Four ribs, two above and two below, hold together a hand-held rack of three syringes. Measured back from the rack's front face, its upright plates lie at 0 to 3, 4.5 to 7.5 and 67 to 70 mm, with the syringes' 1.5 mm flanges caught between the first two. The plates' edges are 21 mm from the syringes' axes, and each has a notch there, 3.1 mm wide and 7.5 mm deep, for the rib. Thumb discs stand 14 mm in front when pushed home, and the nozzles end at 77.5 mm. The lower ribs stand on a table 24.5 mm from the axes. The syringes are 44.5 mm apart, and the ribs stand 23.5 mm to either side of the middle one. A thumb pushes with 15 N, at worst 50 N. That makes 80,000 ribs a year.

The rib has to fix three plates at the right distances and keep two of them closed on the flanges. Its notches do both. One wide notch, 7.6 mm, takes the front pair with the flanges between them, so the plates can't spread under push or pull. A second, 3.1 mm wide, takes the back plate.

Each notch is 7.5 mm deep and meets an equal one in the plate. The rib is 18.5 mm deep, which puts its outer edge on the table and leaves 11 mm of wood behind the notches. The hardest case is 50 N on an outer syringe, 21 mm outside the nearer pair of ribs. That pair then takes 50 N × 68 / 47 = 72 N, and each of its notch walls, which loses 1.1 mm of its depth to the relief in the corner, 36 N / 19 mm² = 1.9 MPa, still less than the 2.5 MPa or so that even soft plywood bears across its faces.

Its length is 97 mm. The front end is level with the thumb discs at home, and the rear end stands 5.5 mm past the nozzles, so a rack set on its back before its tubes are on doesn't rest on them. With the tubes on, it has to stand on its lower ribs, as 5.5 mm is too little for a 4 mm tube to turn in. The ends are fully rounded for the hand. It is routed from 3 mm plywood, and one shape serves all four places.

The model, in FreeCAD:

```python
"""Rack rib. Its wide notch holds the two front plates together on the barrels' flanges, which take push and pull; y runs inward from its outer edge."""

import math

import FreeCAD as App
import Part
from FreeCAD import Vector

PLY = 3
RELIEF = 0.8
GLUED = 0.1
BARREL_L = 64
FLANGE_T = 1.5
RACK_PLATE_Y = (0, PLY + FLANGE_T, PLY + BARREL_L)
RACK_RIB_H = 18.5
RACK_RIB_ENDS = (-14, 83)
RACK_HALVING = 7.5


def line(a, b):
    return Part.LineSegment(Vector(*a), Vector(*b)).toShape()


def arc(a, b, c):
    return Part.Arc(Vector(*a), Vector(*b), Vector(*c)).toShape()


# Each square inside corner has a round relief, centred on the corner's diagonal
inset = 0.95 * RELIEF / math.sqrt(2)
reach = inset + math.sqrt(RELIEF**2 - inset**2)  # from the corner to the relief's end on each side
bite = RELIEF / math.sqrt(2) - inset  # past the corner, in x and in y

pair = RACK_PLATE_Y[1] + PLY
radius = RACK_RIB_H / 2
x0, x1 = RACK_RIB_ENDS[0] + radius, RACK_RIB_ENDS[1] - radius
floor = RACK_RIB_H - RACK_HALVING

edges = [
    line((x0, 0), (x1, 0)),
    arc((x1, 0), (RACK_RIB_ENDS[1], radius), (x1, RACK_RIB_H)),
]
x = x1
for start, width in ((RACK_PLATE_Y[2], PLY), (0, pair)):
    left, right = start - GLUED / 2, start + width + GLUED / 2
    edges += [
        line((x, RACK_RIB_H), (right, RACK_RIB_H)),
        line((right, RACK_RIB_H), (right, floor + reach)),
        arc((right, floor + reach), (right + bite, floor - bite), (right - reach, floor)),
        line((right - reach, floor), (left + reach, floor)),
        arc((left + reach, floor), (left - bite, floor - bite), (left, floor + reach)),
        line((left, floor + reach), (left, RACK_RIB_H)),
    ]
    x = left
edges += [
    line((x, RACK_RIB_H), (x0, RACK_RIB_H)),
    arc((x0, RACK_RIB_H), (RACK_RIB_ENDS[0], radius), (x0, 0)),
]

result = Part.Face(Part.Wire(edges)).extrude(Vector(0, 0, PLY))
Part.show(result)
```
